Each row of suction cups slides in and out on two of these, 550 mm apart, inside square sleeves on the main frame.

Datum: the face where your piece is welded to the row. With the row right out, the sleeve's mouth is at 125 mm. The sleeve is 33 mm square inside, with 2 mm corners. With the row 85 mm further in, you must end before 280 mm, since the opposite row's piece may reach that far. A fixed 6 mm stop screw enters the front wall, at 215 mm with the row out and at 130 mm with it in; it must end the travel both ways. At 17 mm, an M6 cap screw put in from the front holds a rail on the back.

The row mustn't jam when pushed at one side with a friction of 0.25. Load: 400 N across, 150 mm outside the mouth. 80 a year.

Jamming sets the length. With guides 550 mm apart, a row pushed at one of them slides if the depth in the sleeve is more than 0.25 x 550 = 138 mm. I saw the tube to 275 mm. That leaves 150 mm in the sleeve with the row out, and 5 mm to spare with it in.

Square tube, 32 x 32 x 2 mm in S235, is stock. It slides with 1 mm of play and welds to the row.

The stop screw runs in a closed slot in the front wall, 91 x 9 mm: 85 mm of travel plus the screw. The slot starts just inside the sleeve's mouth, where bending is greatest. There 400 N x 150 mm = 60 N m over 1,690 mm³ gives 36 MPa.

For the rail, an 11 mm hole in the front wall lets the screw's head through, and a 6.6 mm hole in the back wall stops it.

CAD program (build123d, mm):

```python
"""Stub."""

from functools import cache
from build123d import *

CLEAR = {4: 4.5, 5: 5.5, 6: 6.6, 8: 9, 10: 11}
STUB_W, STUB_WALL, STUB_R, STUB_L = 32, 2, 4, 275              # slides in its sleeve to set the row spacing, 150 deep at least
COLLAR_Y = 150
ROW_TRAVEL, ROW_STOP_D, ROW_SLOT_W, ROW_SLOT_R = 85, 6, 9, 3   # a screw in a closed slot of each stub ends the travel both ways
ROW_Y = 390
BAR_W = 40
BAR_IN = ROW_Y - BAR_W / 2
STUB_FOOT = (44, 60, 5)
STUB_END = BAR_IN - STUB_FOOT[2]
ROW_SLOT_L, ROW_SLOT_AT = ROW_TRAVEL + ROW_STOP_D, STUB_END - COLLAR_Y - ROW_TRAVEL / 2
RAIL_Y = 348
KEY_HOLE = 11
Y = (0, 1, 0)
Z = (0, 0, 1)
ON_FLOOR = (Align.CENTER, Align.CENTER, Align.MIN)


def rounded_box(w, h, r, wall=0):
    with BuildSketch() as sketch:
        RectangleRounded(w, h, r)
        if wall:
            RectangleRounded(w - 2 * wall, h - 2 * wall, r - wall, mode=Mode.SUBTRACT)
    return sketch.face()


def boss(at, along, d, length, mode=Mode.ADD):
    with Locations(Plane(at, z_dir=along)):
        Cylinder(d / 2, length, align=ON_FLOOR, mode=mode)


def hole(at, along, d, depth, lead=0.0):
    boss(at, along, d, depth, Mode.SUBTRACT)
    if lead:
        with Locations(Plane(at, z_dir=along)):
            Cone(d / 2 + lead, d / 2, lead, align=ON_FLOOR, mode=Mode.SUBTRACT)


@cache
def make_stub():
    with BuildPart() as part:
        extrude(rounded_box(STUB_W, STUB_W, STUB_R, STUB_WALL), STUB_L)
        hole((0, -STUB_W / 2, STUB_END - RAIL_Y), Y, CLEAR[6], STUB_W)
        hole((0, -STUB_W / 2, STUB_END - RAIL_Y), Y, KEY_HOLE, STUB_WALL)
        with BuildSketch(Plane((0, -STUB_W / 2, ROW_SLOT_AT), x_dir=Z, z_dir=Y)):
            RectangleRounded(ROW_SLOT_L, ROW_SLOT_W, ROW_SLOT_R)
        extrude(amount=STUB_WALL, mode=Mode.SUBTRACT)
    return part.part


result = make_stub()
```
